This closes a servo motor's rear and carries its rear bearing. z runs rearward from the joint face, x toward the connectors.

- Housing: 128.3 square, corners cut back to ±41.7; pilot bore 120.57, 9.6 deep; two M4 x 16 per side, 58.5 out, spaced 53, 55, 57, 59 in turn from x; flat seal 0.4. Cover its slot, 22 wide to x 67.
- Bearing: 47 x 14, floating, z −8 to 6; 129 N wave spring in 2 mm behind it. Shaft beyond: 15.
- Wiring board: a ring, 112 across with an 84 bore, to z −3.9, tab 19 wide to x 64; live pins to z −2.5 need 3 mm of air: three at x 56.5, y 0 and ±6, and 24 round the ring at radius 53, 2.4 thick with their wire.
- Cover: seats at z 11, bore 73 x 5.8, O-ring 1.5; M3 at x ±22.5, y ±35.5.
- Encoder: 61 across; two M3 at z 14, x ±26.4.

Bearing load 298 N. IP65. 10,000 a year.

The part needs accurate seats on both sides and many bosses, so it is die-cast in A380 and turned twice. Pilot, joint face and bearing seat come from one chucking, which puts the bearing true to the housing.

The pilot is 120.53 mm, 0.04 less than the bore. Pockets part it into lugs. The web is 4.5 mm thick, with eight ribs, 4 mm wide at the foot, from the bearing hub to the rim. The seat is 47.02 mm, so the outer ring can slide under its spring, and 3 mm of metal backs that spring.

At the rear a ring of 72.96 mm centres the cover and carries the O-ring groove, 1.17 deep for about 20% squeeze. Its 63 mm bore clears the encoder.

A lid 31 mm wide covers the housing's slot. Over the three live pins at x 56.5 the face is relieved by 2 mm, which gives 4.5 mm of air; the other 24, with their wire, keep 3.2 mm from the pilot's lugs. The M4 heads sink into 4.5 mm counterbores.

CAD program (CadQuery, mm):

```python
"""Rear shield. z = 0 is its joint face.

SHIELD_Z, REAR_BEARING_Z, COVER_Z, ENCODER_Z and the z of body_outline count from the motor's mounting face, 95 in front of it.
"""

import math
import cadquery as cq

FLANGE = 130
SHIELD_Z, SHIELD_T = 95, 11
JOINT_FITTED = 0.4
SHOULDER, SHOULDER_R, CORNER_R = 42.5, 4, 10  # the corners are recessed for the bolts and their ISO 7089 washers, from this far off the axis
EDGE_R = 1
HOUSING_L = SHIELD_Z - JOINT_FITTED
STOCK = 0.5  # on machined faces
BODY_DRAFT = 0.5
RIB_DRAFT = 3
LEAD_IN, ROOT_R = 0.5, 0.8
EDGE_BREAK = 0.3  # on cut edges that a hand meets
FLOAT_FIT = 0.02
PILOT_PLAY = 0.04
CLEAR = {3: 3.5, 4: 4.5}  # clearance holes; that for M4 is ISO 273, medium
PITCH = {3: 0.5, 4: 0.7, 6: 1}
RUN_OUT = 2  # pitches that a blind hole is drilled past its thread
REAR_BEARING, REAR_BEARING_Z = (20, 47, 14), 87  # 6204, floating
WAVE_ROOM = 2
GROOVE_DEPTH = 1.17
GROOVE_W = 2
BOSS_D = 10
RIB_W = 4
CHANNEL_FROM, CHANNEL_DEPTH, CHANNEL_WALL, CHANNEL_R = 14, 20, 3.2, 4  # eight channels core out the shoulders
PILOT_D = 120.5
PILOT_H = 6
PILOT_GROWTH = 0.07  # the shrunk-in stator opens this bore, which is drawn as bored; the shield's pilot slides into it as opened
TIE_X = 58.5
TIE_COUNTERBORE = (8, 4.5)
TIE_PITCHES = (53, 55, 57, 59)  # another on each side, so that no screw goes in unless the shield stands the right way round
LID = (71.5, 31)
LID_T = 5
SHIELD_BORE, SHIELD_WEB, SHIELD_HUB_D, SHAFT_HOLE = 115, 4.5, 58, 17.5
RING_D, RING_BORE, RING_H = 73, 63, 5.5  # centres the cover
PIN_RELIEF, PIN_RELIEF_DEPTH = (9, 22), 2  # keeps the earthed shield away from the live pins of the phase header
COVER_Z = SHIELD_Z + SHIELD_T
COVER_SCREWS = (45, 71)
PHASE_PAD_X = 56.5
ENCODER_Z = 107
FRAME_DRAFT = 2
FOOT_D = 6.5
COUPLING_Z = 2
COUPLING_PAD_AT = (12, 23.5)


def tan(degrees):
    return math.tan(math.radians(degrees))


def polar(r, degrees):
    return r * math.cos(math.radians(degrees)), r * math.sin(math.radians(degrees))


def turned(point, degrees):
    """A point of the xy plane, turned about the axis."""
    return polar(math.hypot(*point), math.degrees(math.atan2(point[1], point[0])) + degrees)


def corners(width, height):
    return [(x * width / 2, y * height / 2) for x, y in ((1, 1), (-1, 1), (-1, -1), (1, -1))]


def on_side(x, y, angle):
    """A place on the side at that angle, turned with it."""
    return cq.Location((0, 0, 0), (0, 0, 1), angle) * cq.Location((x, y, 0))


def outline(points):
    """A closed outline through the points; a third number rounds that corner."""
    sketch = cq.Sketch().polygon([point[:2] for point in [*points, points[0]]])
    for x, y, radius in (point for point in points if len(point) > 2):
        sketch = sketch.reset().vertices(cq.selectors.NearestToPointSelector((x, y, 0))).fillet(radius)
    return sketch.reset()


def rounded_rectangle(width, height, radius, places=((0, 0),)):
    return cq.Sketch().push(places).rect(width, height).reset().vertices().fillet(radius).reset()


def revolved(points):
    """A half section through (radius, z) points, revolved about z; a third number rounds that corner."""
    return cq.Workplane("XZ").placeSketch(outline(points)).revolve(360, (0, 0, 0), (0, 1, 0))


def copies(tool, points, z):
    """The tool at each of the points, at height z."""
    return cq.Workplane("XY", origin=(0, 0, z)).pushPoints(points).eachpoint(lambda loc: tool.val().moved(loc), True)


def tap(size, depth):
    """A blind thread that runs down from z = 0."""
    core, drilled = (size - PITCH[size]) / 2, depth + RUN_OUT * PITCH[size]
    return revolved([(0, 0), (size / 2, 0), (size / 2, -depth), (core, -depth), (core, -drilled), (0, -drilled - core * tan(20))])


def body_outline(z, inset=0):
    """The outline of housing and shield at z: a square whose corners are recessed."""
    less = z * tan(BODY_DRAFT) + inset
    half, shoulder = FLANGE / 2 - less, SHOULDER - less
    side = [(half, -shoulder, SHOULDER_R - less), (half, shoulder, SHOULDER_R - less), (shoulder, shoulder, CORNER_R + less)]
    return outline([(*turned((x, y), 90 * k), radius) for k in range(4) for x, y, radius in side])


TIES = [(way * pitch / 2, 90 * k) for k, pitch in enumerate(TIE_PITCHES) for way in (1, -1)]  # place along a side, and that side's angle
TIE_HOLES = [turned((TIE_X, y), angle) for y, angle in TIES]
COUPLING_R = math.hypot(*COUPLING_PAD_AT)
ANCHORS = [(COUPLING_R, 0), (-COUPLING_R, 0)]
COVER_THREAD = (3, 7)


def tie_hole():
    """A counterbored hole with a broken mouth, from z = 0 down."""
    bore, (head, depth) = CLEAR[4] / 2, TIE_COUNTERBORE
    return revolved([(0, 0), (head / 2 + EDGE_BREAK, 0), (head / 2, -EDGE_BREAK), (head / 2, -depth),
                     (bore, -depth), (bore, -SHIELD_T - 1), (0, -SHIELD_T - 1)])


def o_ring_groove(pilot, z):
    """The groove in a pilot of that diameter."""
    floor, outside = pilot / 2 - GROOVE_DEPTH, pilot / 2 + GROOVE_DEPTH
    return revolved([(floor, z - GROOVE_W / 2), (outside, z - GROOVE_W / 2), (outside, z + GROOVE_W / 2), (floor, z + GROOVE_W / 2)])


def channel_mouths():
    """The eight channels in the shoulders, at the joint between housing and shield."""
    less = HOUSING_L * tan(BODY_DRAFT) + CHANNEL_WALL
    reach, depth = SHOULDER - less, FLANGE / 2 - less
    places = [on_side(depth - CHANNEL_DEPTH / 2, way * (CHANNEL_FROM + reach) / 2, 90 * k) for k in range(4) for way in (1, -1)]
    return rounded_rectangle(CHANNEL_DEPTH, reach - CHANNEL_FROM, CHANNEL_R, places)


def tie_bosses(size):
    """A post round each tie screw, run into the outer wall of its channel."""
    return (
        cq.Workplane("XY", origin=(0, 0, -STOCK))
        .pushPoints([on_side(TIE_X + size / 2, y, angle) for y, angle in TIES])
        .slot2D(2 * size, size)
        .extrude(SHIELD_T, taper=-RIB_DRAFT)
    )


REAR_SEAT = REAR_BEARING[1] + FLOAT_FIT
SHIELD_HUB_Z = REAR_BEARING_Z - SHIELD_Z
POCKET_Z = SHIELD_HUB_Z + REAR_BEARING[2] + WAVE_ROOM
RING_GROOVE_Z = SHIELD_T + RING_H / 2
ANCHOR_Z = ENCODER_Z + COUPLING_Z - SHIELD_Z
SHIELD_PILOT_D = PILOT_D + PILOT_GROWTH - PILOT_PLAY
SHIELD_PILOT = [(SHIELD_PILOT_D / 2 - LEAD_IN, -PILOT_H), (SHIELD_PILOT_D / 2, LEAD_IN - PILOT_H), (SHIELD_PILOT_D / 2, 0)]
SHIELD_BEARING_BORE = [(REAR_SEAT / 2 + LEAD_IN, SHIELD_HUB_Z), (REAR_SEAT / 2, SHIELD_HUB_Z + 2 * LEAD_IN), (REAR_SEAT / 2, POCKET_Z)]
SHIELD_RING = [((RING_D - PILOT_PLAY) / 2 - LEAD_IN, SHIELD_T + RING_H), ((RING_D - PILOT_PLAY) / 2, SHIELD_T + RING_H - LEAD_IN), ((RING_D - PILOT_PLAY) / 2, SHIELD_T)]
SHIELD_ENCODER_SEAT = [(RING_BORE / 2 + LEAD_IN, SHIELD_T + RING_H), (RING_BORE / 2, SHIELD_T + RING_H - LEAD_IN), (RING_BORE / 2, ANCHOR_Z)]


def pin_relief():
    """The room in the shield over the soldered pins of the phase header."""
    return (
        cq.Workplane("XY", origin=(PHASE_PAD_X, 0, -STOCK))
        .placeSketch(rounded_rectangle(*PIN_RELIEF, 2))
        .extrude(PIN_RELIEF_DEPTH + STOCK, taper=RIB_DRAFT)
        .faces(">Z").edges().fillet(ROOT_R)
    )


def shield_casting():
    web, ring_top, bearing = SHIELD_T - SHIELD_WEB, SHIELD_T + RING_H + STOCK, REAR_BEARING[1] / 2 - STOCK + 0.1
    rib_r, rib_l = (SHIELD_HUB_D + SHIELD_BORE) / 4, (SHIELD_BORE - SHIELD_HUB_D) / 2 + 3

    def at_rib_root(edge):
        """Whether a rib meets the web, the hub or the rim in this edge."""
        centre = edge.Center()
        angle = math.degrees(math.atan2(centre.y, centre.x))
        along, across = polar(math.hypot(centre.x, centre.y), (angle + 22.5) % 45 - 22.5)
        if abs(across) > RIB_W / 2 or abs(along - rib_r) > 15.5:
            return False
        on_web = abs(centre.z - web) < 0.01
        at_end = 0.99 < centre.z < web and abs(along - rib_r) > 10
        return on_web or at_end

    def at_boss_root(edge):
        """Whether a boss of the cover's screws meets the web in this edge."""
        centre = edge.Center()
        off = math.hypot(abs(centre.x) - COVER_SCREWS[0] / 2, abs(centre.y) - COVER_SCREWS[1] / 2)
        return abs(centre.z - web) < 0.01 and off < BOSS_D / 2 - 1

    pockets = (
        cq.Workplane("XY", origin=(0, 0, -PILOT_H - STOCK))
        .placeSketch(channel_mouths())
        .extrude(web + PILOT_H + STOCK, taper=RIB_DRAFT)
        .faces(">Z").edges().fillet(1)
        .cut(tie_bosses(TIE_COUNTERBORE[0] + 3.5))
    )
    casting = (
        cq.Workplane("XY", origin=(0, 0, -STOCK))
        .placeSketch(body_outline(SHIELD_Z - STOCK))
        .extrude(COVER_Z - SHIELD_Z + STOCK, taper=BODY_DRAFT)
        .faces(">Z").edges().fillet(EDGE_R)
    )
    # Lid of the slot in the housing's pedestal
    lid = (
        cq.Workplane("XY", origin=(LID[0] / 2, 0, -STOCK))
        .placeSketch(rounded_rectangle(*LID, SHOULDER_R))
        .extrude(LID_T + STOCK, taper=FRAME_DRAFT)
    )
    casting = casting.union(lid)
    # Pilot, web, bearing hub and the cover's ring
    casting = casting.cut(cq.Workplane("XY").circle(SHIELD_BORE / 2 + 1).extrude(2 * SHIELD_T, both=True))
    casting = casting.union(revolved([
        (PILOT_D / 2 + STOCK + 0.2, -STOCK), (PILOT_D / 2 + STOCK - 0.1, -PILOT_H - STOCK), (SHIELD_BORE / 2, -PILOT_H - STOCK),
        (SHIELD_BORE / 2 - 0.7, web, 1.5), (SHIELD_HUB_D / 2 + 0.8, web, 1.5),
        (SHIELD_HUB_D / 2, SHIELD_HUB_Z - STOCK), (bearing, SHIELD_HUB_Z - STOCK), (bearing - 0.45, POCKET_Z - STOCK, 0.5),
        (SHAFT_HOLE / 2, POCKET_Z - STOCK), (SHAFT_HOLE / 2 + 0.4, SHIELD_T),
        (RING_BORE / 2 - STOCK - 0.3, SHIELD_T, ROOT_R), (RING_BORE / 2 - STOCK + 0.1, ring_top),
        (RING_D / 2 + STOCK - 0.1, ring_top), (RING_D / 2 + STOCK + 0.2, SHIELD_T), (SHIELD_BORE / 2 + 2, SHIELD_T)]))
    # The channels of the housing run on into the shield, and part its pilot into lugs. One is left out for the tab of the connection ring
    casting = casting.cut(pockets)
    casting = casting.cut(
        cq.Workplane("XY", origin=(PILOT_D / 2, 0, -STOCK - SHIELD_T))
        .box(CHANNEL_DEPTH, 3 * CHANNEL_FROM, SHIELD_T, centered=(True, True, False))
    )
    narrowing = 2 * web * tan(RIB_DRAFT)
    rib = (
        cq.Workplane("XY", origin=(0, 0, web + 1))
        .rect(rib_l, RIB_W)
        .workplane(offset=-web)
        .rect(rib_l - narrowing, RIB_W - narrowing)
        .loft()
    )
    ribs = cq.Workplane("XY").polarArray(rib_r, 0, 360, 8).eachpoint(lambda loc: rib.val().moved(loc), True)
    casting = casting.union(ribs).edges().filter(at_rib_root).fillet(0.5)
    casting = casting.cut(pin_relief())
    # Bosses under the threads of the cover, and those of the encoder's coupling
    cover_bosses = (
        cq.Workplane("XY", origin=(0, 0, web + 1))
        .pushPoints(corners(*COVER_SCREWS))
        .circle(BOSS_D / 2 - 1)
        .extrude(-web - STOCK, taper=RIB_DRAFT)
    )
    casting = casting.union(cover_bosses).edges().filter(at_boss_root).fillet(ROOT_R)
    foot_end = RING_BORE / 2 + 1
    coupling_bosses = (
        cq.Workplane("XY", origin=(0, 0, ANCHOR_Z + STOCK))
        .pushPoints([(way * (COUPLING_R + foot_end) / 2, 0) for way in (1, -1)])
        .slot2D(foot_end - COUPLING_R + FOOT_D, FOOT_D)
        .extrude(SHIELD_T - 1 - ANCHOR_Z - STOCK, taper=-RIB_DRAFT)
    )
    return casting.union(coupling_bosses)


shield = shield_casting()
# Turned from the front in one chucking: pilot, joint face and bearing seat
shield = shield.cut(revolved([
    (0, -SHIELD_T), (FLANGE, -SHIELD_T), (FLANGE, 0), *SHIELD_PILOT[::-1], (RING_D / 2, -PILOT_H), (RING_D / 2, SHIELD_HUB_Z),
    *SHIELD_BEARING_BORE, (0, POCKET_Z)]))
# Turned from the rear: the cover's ring and the coupling's bosses
shield = shield.cut(revolved([
    (0, 2 * SHIELD_T), (RING_D / 2 + 2, 2 * SHIELD_T), (RING_D / 2 + 2, SHIELD_T), *SHIELD_RING[::-1], *SHIELD_ENCODER_SEAT, (0, ANCHOR_Z)]))
shield = shield.cut(o_ring_groove(RING_D - PILOT_PLAY, RING_GROOVE_Z))
shield = shield.cut(copies(tie_hole(), TIE_HOLES, SHIELD_T))
shield = shield.cut(copies(tap(*COVER_THREAD), corners(*COVER_SCREWS), SHIELD_T))
shield = shield.cut(copies(tap(*COVER_THREAD), ANCHORS, ANCHOR_Z))

result = shield
```
